When a patient closes an artificial index finger, one link pulls the middle joint round. That link is wanted here.

1. Datum: pivot A, with X toward pivot D at (71.6, 0) and Y to the back of the finger.
2. It turns at both ends on journals 4.47 mm across and 2.7 mm long, between faces that must not pinch it.
3. A 7.5 mm spacer circles D at a radius of 10 mm. Measured from D, it moves from (-6, 8) with the finger straight, over the top, to (8.1, 5.8) in a fist.
4. The link must clear the spacer on the way and stop against it in the fist, so that a push on the nail cannot fold the joint further.
5. Estimated pull: up to 285 N.
6. Worn daily, with sweat.
7. 40 a year.
8. The ring on the wearer's stump lies partly in the link's layer. As the finger closes, the ring's top edge rises to (51, -1.2), and the link must pass over it.

The journals are 2.7 mm long, so 2.5 mm sheet leaves 0.2 mm of end float. Both eyes are reamed to 4.5 mm. I use quarter-hard stainless 304, laser cut, which needs no tool.

The bar is 5.2 mm deep and arches up to 4.3 mm off the line between the eyes. A straight bar would reach down to y = -2.6 and run 1.4 mm into the stump ring; the arch passes 2.7 mm above the ring there. Pulling an arched bar bends it: 285 N x 4.3 mm / 11.3 mm³ = 108 MPa, plus 22 MPa of direct pull. That is about 130 MPa against a yield of 515.

Close to D the arch comes down almost to the line, so the spacer can pass above it. Beyond D a nose 3.5 mm wide reaches out and meets the spacer at its fist position. The stop is therefore part of the same cut outline and needs no extra piece. Wide blends join bar, eyes and nose.

CAD program (CadQuery, mm):

```python
"""Index coupler link."""

import math
import cadquery as cq

LONG_SHEET = 2.5
EYE = 7
BLEND = 2
PIVOT_A, PIVOT_B = cq.Vector(24.5, 13.5), cq.Vector(14.5, 4.5)
C_TO_D = 10
CLOSED = -58
DRIVE = 76.5
COUPLER_SHORT = 4.9  # of the drive link's length; it gives the middle joint 91 degrees between the stops, and keeps it 36 degrees short of dead centre
COUPLER_BAR = 5.2
NOSE, NOSE_D = 6.5, 3.5  # past D; in a fist it lies on the long spacer, so that a push on the nail cannot fold the middle joint over
EYE_BORE = 4.5
SPACER_D = 7.5
ORIGIN = cq.Vector()


def polar(length, angle):
    return cq.Vector(length * math.cos(math.radians(angle)), length * math.sin(math.radians(angle)))


def heading(v):
    return math.degrees(math.atan2(v.y, v.x))


def meet(p, from_p, q, from_q, side):
    """The pivot that lies at these distances from p and q, left (1) or right (-1) of the line between them."""
    span = (q - p).Length
    return p + polar(from_p, heading(q - p) + side * math.degrees(math.acos((from_p**2 + span**2 - from_q**2) / (2 * from_p * span))))


def bent_line(points, radii):
    """A line through the points, with an arc of its own radius at each inner one."""
    points = [cq.Vector(*p) for p in points]
    line = cq.Workplane("XY").moveTo(points[0].x, points[0].y)
    for before, corner, after, radius in zip(points, points[1:], points[2:], radii):
        u, v = (corner - before).normalized(), (after - corner).normalized()
        trim = radius * math.tan(u.getAngle(v) / 2)
        start, stop = corner - u * trim, corner + v * trim
        line = line.lineTo(start.x, start.y).tangentArcPoint((stop.x, stop.y), relative=False)
    return line.lineTo(points[-1].x, points[-1].y)


end = cq.Vector(DRIVE - COUPLER_SHORT, 0)
eyes = [(0, 0), (end.x, 0)]
sheet = LONG_SHEET

# the long spacer at C, seen from the coupler in a closed fist
reach = (PIVOT_B + polar(DRIVE, CLOSED) - PIVOT_A).Length
spacer = meet(ORIGIN, reach, end, C_TO_D, 1)
tip = meet(end, NOSE, spacer, (SPACER_D + NOSE_D) / 2, -1)

arch = (
    bent_line(
        [(0, 0), (12, 1.4), (30, 2.3), (end.x - 22, 5.4), (end.x - 6, 0.5), (end.x, 0)],
        [90, 120, 45, 12],
    )
    .offset2D(COUPLER_BAR / 2)
    .extrude(sheet)
)
middle = (end + tip) * 0.5
nose = (
    cq.Workplane("XY")
    .pushPoints([(middle.x, middle.y)])
    .slot2D(NOSE + NOSE_D, NOSE_D, heading(tip - end))
    .extrude(sheet)
)
rounds = cq.Workplane("XY").pushPoints(eyes).circle(EYE / 2).extrude(sheet)
bars = arch.union(nose).union(rounds)

# growing the outline and shrinking it again blends its inside corners
link = (
    cq.Workplane("XY")
    .add(bars.faces("<Z").wires().vals())
    .toPending()
    .offset2D(3 * BLEND)
    .offset2D(-3 * BLEND)
    .extrude(sheet, combine=False)
)

bores = cq.Workplane("XY").pushPoints(eyes).circle(EYE_BORE / 2).extrude(sheet)

result = link.cut(bores)
```
